Two of these locate a removable heated hood on the plastic deck of a laboratory shaker.
- The hood's sockets are 8.3 mm in bore, 14 mm deep and 120 mm apart. The hood is lowered by hand, often not quite straight, and must find its place by itself.
- For each, the deck holds an M4 insert, 8 mm long and flush with the surface, in a blind hole.
- A knock on the hood may put 20 N sideways on the tip.
- Spills and 70% ethanol reach the part daily; it must not rust or hold dirt.
- 4,000 a year.

A small round part that gets wet suits bar turning in 303 stainless, which cuts freely and needs no coating.

The head is 8 mm across, for 0.15 mm of play all round in the socket, and 12 mm high, so it does not touch the socket's end. A 3.5 mm radius at the top leaves only a 1 mm flat and guides a hood that arrives off centre.

The M4 shank is 7 mm long and ends 1 mm short of the insert's lower end, so the shoulder seats on the deck. A 3 mm relief under the shoulder lets the thread run out. It is the weakest section: 20 N × 13.3 mm / 2.65 mm³ = 100 MPa, even without help from the shoulder.

There is no slot to collect dirt. The post is gripped by its cylinder in soft jaws when it is screwed in.

The model, in CadQuery:

```python
"""Post."""

import cadquery as cq

POST_D = 8
POST_H = 12
POST_R = 3.5
POST_THREAD, POST_RELIEF = 7, (3, 1.3)

post = cq.Workplane("XY").circle(POST_D / 2).extrude(POST_H).faces(">Z").edges().fillet(POST_R)
relief = cq.Workplane("XY").circle(POST_RELIEF[0] / 2).extrude(-POST_RELIEF[1])
thread = (
    cq.Workplane("XY", origin=(0, 0, -POST_THREAD))
    .circle(4 / 2)
    .extrude(POST_THREAD - POST_RELIEF[1])
    .faces("<Z")
    .edges()
    .chamfer(0.5)
)

result = post.union(relief).union(thread)
```
